A copper cap near the inlet of an oil diffusion pump is cooled by 5.7 L/min of water at up to 7 bar, which this tube brings in through the body's wall, round the cap and out again. With the pump's axis and the height of the two wall seals as datum, the cap's brim is flat from 90 to 144 mm in radius at 21 mm up, its skirt below reaches 167 mm, and the seals are parallel, 78 mm either side of the axis and 456 to 461 mm out, each an O-ring of 12.29 × 3.53 mm in an 18.2 mm bore; the seal nuts end at 477 mm and the couplings beyond them grip 14 mm of half-inch tube. The cap lies loose on a washer round the pump's centre rod, free to tilt; in service it rises 3 mm against the wall, for washing cap and tube are drawn inward out of the seals together, and 100 are made a year.

Tube and cap must move as one and slide out of two seals, so both legs are parallel and straight from 268 mm out to their ends. When the cap rises 3 mm, the tube only tilts in the O-rings, by atan(3 / 456) = 0.4 degrees, and nothing bends.

It is soft copper, 12.7 × 1 mm, rolled and bent, brazed to the cap and nickel plated with it. The ring has a 140 mm radius, on the flat of the brim, and wraps about 266 degrees. The tight bends are 26 mm in radius, twice the tube's diameter. Each leg steps down 27 mm to its seal, but only from 158 mm out, where it is already clear of the cap's skirt.

In the seal the O-ring has (18.2 − 12.7) / 2 = 2.75 mm, a squeeze of 22%. Each end is milled to a 15 degree lead-in, 11.7 mm at the tip, so it enters the 12.29 mm ring without cutting it. The ends stand at 495 mm, which leaves 4 mm between nut and coupling.

The part in build123d (millimetres):

```python
"""Cold cap tube. The origin is on the pump's axis, level with the ring's centreline, 27.45 mm above the seals; the legs leave along +x."""

from math import atan, cos, degrees, hypot, radians, sin, sqrt, tan
from build123d import *

TUBE_D = 12.7
TUBE_WALL = 1
TUBE_BEND = 26
TUBE_GRIP = 26
SOLDER = 0.1
LIE = TUBE_D / 2 + SOLDER
PORT_Z = 1790
CAP_HALF = 78
CAP_Z = 1849
CAP_T = 2
CAP_BRIM = 40
CAP_RING_R = 140
CAP_TUBE_END = 495
CAP_LEAD, CAP_LEAD_ANGLE, CAP_LEAD_ROUND = 1.8, 15, 0.2  # lead-in for the O-ring on each end of the tube, to ISO 3601-2
CAP_TIP_R = TUBE_D / 2 - CAP_LEAD * tan(radians(CAP_LEAD_ANGLE))


def polar(r, angle, z=0):
    return Vector(r * cos(radians(angle)), r * sin(radians(angle)), z)


def turned(*outline):
    with BuildPart() as part:
        with BuildSketch(Plane.XZ):
            Polygon(*outline, align=None)
        revolve(axis=Axis.Z)
    return part.part


def bent(path, d=TUBE_D, wall=TUBE_WALL):
    with BuildPart() as part:
        with BuildSketch(Plane(path[0] @ 0, z_dir=path[0] % 0)):
            Circle(d / 2)
            if wall:
                Circle(d / 2 - wall, mode=Mode.SUBTRACT)
        sweep(path=Wire(path))
    return part.part


def hoop_path(r, half, end, drop=0):
    """One turn of tube whose two legs leave side by side along x, stepping down by drop."""
    knee = hypot(r + TUBE_BEND, TUBE_GRIP)
    x = sqrt(knee ** 2 - (half + TUBE_BEND) ** 2)
    angle = degrees(atan((half + TUBE_BEND) / x) + atan(TUBE_GRIP / (r + TUBE_BEND)))
    hoop = ThreePointArc(polar(r, -angle), (-r, 0), polar(r, angle))
    leg = [Line(hoop @ 1, hoop @ 1 + (hoop % 1) * TUBE_GRIP)]
    leg.append(TangentArc(leg[-1] @ 1, (x, half), tangent=hoop % 1))
    if drop:
        leg.append(Line(leg[-1] @ 1, (x + TUBE_GRIP, half)))
        for _ in range(2):
            leg.append(TangentArc(leg[-1] @ 1, leg[-1] @ 1 + (2 * drop, 0, -drop / 2), tangent=leg[-1] % 1))
    leg.append(Line(leg[-1] @ 1, (end, half, -drop)))
    return [edge.mirror(Plane.XZ).reversed() for edge in reversed(leg)] + [hoop] + leg


CAP_RING_Z = CAP_Z - CAP_BRIM + CAP_T + LIE


def cold_cap_path():
    return hoop_path(CAP_RING_R, CAP_HALF, CAP_TUBE_END, CAP_RING_Z - PORT_Z)


path = cold_cap_path()
with BuildPart() as tube:
    add(bent(path))
    with Locations(*[Plane(end, z_dir=(1, 0, 0)) for end in (path[0] @ 0, path[-1] @ 1)]):
        add(turned((CAP_TIP_R, 0), (TUBE_D / 2, -CAP_LEAD), (TUBE_D, 0)), mode=Mode.SUBTRACT)
    fillet(tube.faces().filter_by(GeomType.CONE).edges().filter_by(GeomType.CIRCLE), CAP_LEAD_ROUND)

result = tube.part
```
